- Closes the lower end of a hydraulic cylinder, guides and seals its ram, and stops the piston.
- Datum: the barrel's lower end face, heights upward.
- Barrel: bore 220, outside 300, twelve M16 threads on a 262 circle, every 30 degrees from 15.
- Ram: 140 mm, chromed, 80 mm stroke at 9 to 15 mm/s.
- Piston: its underside must stop at +183. An 11 mm oil port at +173 must stay open then.
- Below: a guide housing, 248 mm across, seats at -35 and is held by four M12 screws on a 184 circle at 45, 135, 225 and 315 degrees. They reach 20 mm in.
- Mineral oil at 240 bar; the piston can land with 912 kN. Dust and scale outside.
- One per machine, 300 machines a year.

The worst load is the piston landing at full pressure. It spreads 912 kN over twelve M16 screws, 76 kN each or 484 N/mm², which class 12.9 screws carry. The landing ring, 170 mm outside, sees 127 N/mm², well within C45. It stands 20 mm above the spigot and leaves an open annulus at the port.

The spigot reaches 163 mm into the barrel. That length sets two guide rings 146 mm apart, so the ram is held straight. Below them sit the rod seal and, outermost, a wiper against scale. One outside groove, 7.5 mm wide, takes an O-ring and a back-up ring.

The M16 heads sink 17 mm into the 35 mm flange, because the guide housing overlaps them. Four M12 threads, 28 mm deep, take that housing.

Turning from hollow bar keeps bore, grooves and spigot concentric, but over half the steel is cut away: 95 kg of bar, 300 by 140 and 218 mm long, leaves a part of 43 kg. At 300 a year that is over 15 t of chips. A forged blank with a stepped outside would save much of it, and is turned in the same way.

The model, in build123d:

```python
"""Punch gland. Here z = 0 is its outer face, 35 below the barrel's lower end face."""

import math
from build123d import *

UP = (0, 0, 1)
CUT = Mode.SUBTRACT
METRIC = {4: (0.7, 4.5, 7, 3, 8), 5: (0.8, 5.5, 8.5, 4, 10), 6: (1, 6.6, 10, 5, 11), 8: (1.25, 9, 13, 6, 15), 10: (1.5, 11, 16, 8, 18),
          12: (1.75, 13.5, 18, 10, 20), 16: (2, 17.5, 24, 14, 26), 20: (2.5, 22, 30, 17, 33)}
SUNK = {thread: thread + 1 for thread in METRIC}  # depth of a counterbore that hides a cap head
PUNCH_BORE, PUNCH_OD, PUNCH_ROD = 220, 300, 140  # bore and rod
PUNCH_BARREL_Z, GUIDE_Z = (1357, 1785), (1172, 1322)
PUNCH_GLAND_L = 163
PUNCH_BOLT_CIRCLE = 262
STOP_H = 20
GLAND_SCREWS = 12
PUNCH_FLANGE = PUNCH_BARREL_Z[0] - GUIDE_Z[1]
GUIDE_CIRCLE = 184
GUIDE_SCREW_ANGLES = (45, 135, 225, 315)
ROD_SEAL = (10, 12)
WIPER = (6, 7)
GUIDE_RING = (2.5, 12)
O_GROOVE = 6
WIPER_AT, ROD_SEAL_AT, ROD_RING_AT = 3, 18, 40  # from the gland's outer face
GLAND_O_AT = 15
BACK_UP_T = 1.5  # a PTFE back-up ring on the air side keeps each gland's O-ring out of the gap
BACK_UP_AT = GLAND_O_AT + O_GROOVE / 2 + BACK_UP_T


def facing(at, z, x=None):
    """A place whose z axis points along z."""
    return Location(Plane(origin=at, z_dir=z, x_dir=x))


def polar(radius, angle, centre=(0, 0)):
    return centre[0] + radius * math.cos(math.radians(angle)), centre[1] + radius * math.sin(math.radians(angle))


def at_z(points, z):
    return [(x, y, z) for x, y in points]


def bolt_circle(diameter, angles, centre=(0, 0)):
    return [polar(diameter / 2, a, centre) for a in angles]


GLAND_ANGLES = [360 / GLAND_SCREWS * (k + 0.5) for k in range(GLAND_SCREWS)]


def oblong(u0, u1, v0, v1, radius=0):
    return [(u0, v0, radius), (u1, v0, radius), (u1, v1, radius), (u0, v1, radius)]


def outline(plane, corners):
    """A sketch from corners (u, v) or (u, v, radius)."""
    with BuildSketch(plane) as sketch:
        with BuildLine():
            Polyline(*[c[:2] for c in corners], close=True)
        make_face()
        for u, v, *radius in corners:
            if radius and radius[0]:
                fillet(sketch.vertices().sort_by_distance((u, v, 0))[0], radius[0])
    return sketch.sketch


def boss(points, along, diameter, length, mode=Mode.ADD):
    with Locations(*[facing(p, along) for p in points]):
        Cylinder(diameter / 2, length, align=(Align.CENTER, Align.CENTER, Align.MIN), mode=mode)


def drill(points, along, diameter, depth):
    boss(points, along, diameter, depth, CUT)


def clear(points, along, thread, depth, sunk=0):
    """Clearance holes for a screw, counterbored if its head is sunk."""
    drill(points, along, METRIC[thread][1], depth)
    if sunk:
        drill(points, along, METRIC[thread][4], sunk)


def turned(profile, mode=Mode.ADD):
    """Revolves a profile of (diameter, z) about z."""
    revolve(outline(Plane.XZ, [(d / 2, *rest) for d, *rest in profile]), Axis.Z, mode=mode)


def groove(inside, outside, z, height):
    turned(oblong(inside, outside, z, z + height), CUT)


def gland_rings(flange, length):
    """Heights of the two guide rings above the gland's outer face."""
    return ROD_RING_AT, flange + length - GUIDE_RING[1]


def make_gland(bore, outside, rod, flange, length, circle, thread):
    """From its outer face up: wiper, rod seal and two guide rings inside, a back-up ring and an O-ring outside."""
    top = flange + length
    with BuildPart() as gland:
        turned([(rod + 0.5, 0), (outside - 3, 0), (outside, 1.5), (outside, flange - 1.5), (outside - 3, flange), (bore - 0.06, flange), (bore - 0.06, top - 4),
                (bore - 3, top), (rod + 30, top), (rod + 30, top + STOP_H), (rod + 0.5, top + STOP_H)])
        for z, (deep, high) in ((WIPER_AT, WIPER), (ROD_SEAL_AT, ROD_SEAL), *((z, GUIDE_RING) for z in gland_rings(flange, length))):
            groove(rod, rod + 2 * deep, z, high)
        groove(bore - 8, bore, top - BACK_UP_AT, BACK_UP_T + O_GROOVE)
        clear(at_z(bolt_circle(circle, GLAND_ANGLES), 0), UP, thread, flange, sunk=SUNK[thread])
    return gland.part


with BuildPart() as gland:
    add(make_gland(PUNCH_BORE, PUNCH_OD, PUNCH_ROD, PUNCH_FLANGE, PUNCH_GLAND_L, PUNCH_BOLT_CIRCLE, 16))
    drill(at_z(bolt_circle(GUIDE_CIRCLE, GUIDE_SCREW_ANGLES), 0), UP, 12, 28)

result = gland.part
```
